On each side of a bus's rear axle, a single steel leaf is squeezed between a pad above and this part below. Two U-bolts pull them together.

From the centre of the joint, x along the leaf and y across:
- The leaf is 45 mm wide, flat underneath, and runs through the joint.
- U-bolt legs of 14 mm come down at x = ±47, y = ±42, each tightened to 25 kN with a nut underneath.
- A 10 mm pin through the leaf's centre stands 14 mm out below it, and sets the axle's place.
- The pad above is 140 × 130 mm.
- It hangs low, in stones and salt, and hands reach round it when the nuts are checked.

The works needs 200 a year.

The legs stand outside the leaf, so this part is a short beam across it. Each side pulls with 2 × 25 = 50 kN at 42 mm from the middle, while the leaf pushes back over its 45 mm width. That makes 50 × (42 − 11.25) = 1.54 kN m at the centre.

A plate of S355, 140 × 130 × 15 mm, takes it. Less the pin hole, its modulus is 130 × 15² / 6 = 4,870 mm³, so the stress is 316 MPa. At 12 mm it would be 494 MPa and the plate would yield.

Laser cutting gives the outline and the four holes of 15 mm for the legs. The pin's hole is drilled to 10.2 mm, because in plate this thick a laser's taper and tolerance can use up the 0.2 mm of play that lets the pin enter freely. The pin stops 1 mm short of the underside. The plate is tumbled to take off sharp edges, then painted with the pin's hole plugged: a coat of 0.08 mm would take 0.16 mm off its diameter. Once the plate is fitted, wax put in from below keeps salt out of the bare hole.

CAD program (CadQuery, mm):

```python
"""Clamp plate."""

import cadquery as cq

SIDES = (-1, 1)
LEAF_PIN = 10
CLAMP_T = 15
U_BOLT_R = 47
U_BOLT_Y = 42
LEAF_PAD, U_BOLT_LEGS = (140, 130), [(s * U_BOLT_R, t * U_BOLT_Y) for s in SIDES for t in SIDES]


def plate(width, height, thickness, *drilled):
    """A rectangular plate with rows of holes: (diameter, places)."""
    part = (
        cq.Workplane("XY")
        .box(width, height, thickness, centered=(True, True, False))
        .edges("|Z")
        .fillet(4)
    )
    for d, places in drilled:
        part = part.cut(cq.Workplane("XY").pushPoints(places).circle(d / 2).extrude(thickness))
    return part


result = plate(*LEAF_PAD, CLAMP_T, (15, U_BOLT_LEGS), (LEAF_PIN + 0.2, [(0, 0)]))
```
